This pin is the axle of a small guide wheel on a pool robot. It is pushed in by hand from above, must then stay put, and is the only thing that keeps the wheel in its bracket.

Heights count from the wheel's mid-plane. The bracket's upper arm has a 9.8 mm hole and its top face lies at +14.6. The lower arm has a 7.8 mm hole between -12.3 and -14.6. Between the arms turns an ASA hub, 23.8 high, with a bore of 9.9 mm at the bottom that widens slightly upward. Above the bracket the space is open; below it 10 mm are free.

A wall bump puts 80 N across the pin. It runs wet, in chlorine or salt water, without grease. Yearly need: 40,000.

Acetal slides on ASA without grease, doesn't rust, and is springy enough for a snap, so axle and fastener are one moulding. The journal is 9.6 mm thick. Spread over the hub, the bump presses with 80 / (9.6 x 23.8) = 0.35 MPa. On the two sides that the slit and the cores open, only 9.6 - 2.8 = 6.8 mm of the width bears, and it presses with 80 / (6.8 x 23.8) = 0.49 MPa, which is still light for acetal.

A 21 mm cap stops the pin on the upper arm. Below, the pin steps down to 7.6 mm and is split by a 2.8 mm slit into two prongs. Their barbs stand out 0.7 mm and catch under the lower arm. To pass the 7.8 mm hole, each prong bends in 0.6 mm, and the slit leaves room for 1.4 mm.

The barbs stand out only in the direction in which the prongs bend; at the flanks they would jam in the hole. The slit ends at mid-height. Above it the pin is cored from both sides down to a 2 mm web, which avoids thick sections and keeps the journal round.

The part in build123d (millimetres):

```python
"""Wheel pin."""

import math
from build123d import *

SIDES = (1, -1)  # the two sides that the pin is cored from, along y
X, Y, Z = Vector(1, 0, 0), Vector(0, 1, 0), Vector(0, 0, 1)
DRAFT, RIB_DRAFT = 1.0, 0.6
AXLE_D = 9.6
PRONG_D = 7.6
FORK_H = 30


def lean(length, draft=DRAFT):
    return length * math.tan(math.radians(draft))


def plane(at, way):
    """Across the way, with its x along x, or along y if the way is x."""
    return Plane(at, x_dir=Y if abs(Vector(way).X) > 0.9 else X, z_dir=way)


def rounded(where, w, h, r):
    wire = Wire.make_rect(w, h)
    return where * (wire.fillet_2d(min(r, w / 2 - 0.05, h / 2 - 0.05), wire.vertices()) if r > 0 else wire)


def taper(at, w, h, r, length, way=Z, draft=RIB_DRAFT):
    """A rounded bar, w by h at the start, that widens along its way by the draft."""
    g, start = lean(length, draft), plane(at, way)
    return Solid.make_loft([rounded(start, w, h, r), rounded(start.offset(length), w + 2 * g, h + 2 * g, max(r + g, 0.2) if r else 0)], ruled=True)


def lathe(points, axis=Axis.Z):
    """A solid of revolution from its half section (radius, place along the axis)."""
    with BuildPart() as part:
        with BuildSketch(Plane.XZ if axis == Axis.Z else Plane.XY):
            Polygon(*points, align=None)
        revolve(axis=axis)
    return part.part


r, neck, h = AXLE_D / 2, PRONG_D / 2, FORK_H / 2 - 0.3
with BuildPart() as part:
    add(lathe([(0, h + 3), (9.7, h + 2.8), (10.5, h + 2.1), (10.5, h + 0.2), (r, h), (r, 3.2 - h), (neck, 2.8 - h), (neck, -h - 0.1), (neck + 0.7, -h - 0.15), (neck - 0.8, -h - 5), (0, -h - 5.2)]))
    with BuildSketch(Plane.XY.offset(-h - 0.1)):  # the barb stands out only the way that the prongs bend
        Circle(r + 2)
        SlotOverall(PRONG_D + 1.6, PRONG_D - 0.1, mode=Mode.SUBTRACT)
    extrude(amount=-6, mode=Mode.SUBTRACT)
    # the slit between its two prongs; above it a web keeps the journal round
    add([cut for s in SIDES for cut in (taper((0, 0, -12), 2.8, 24, 1.3, 6, Y * s), taper((0, s, 8), 2.8, 12, 1.3, 6, Y * s))], mode=Mode.SUBTRACT)

result = part.part
```
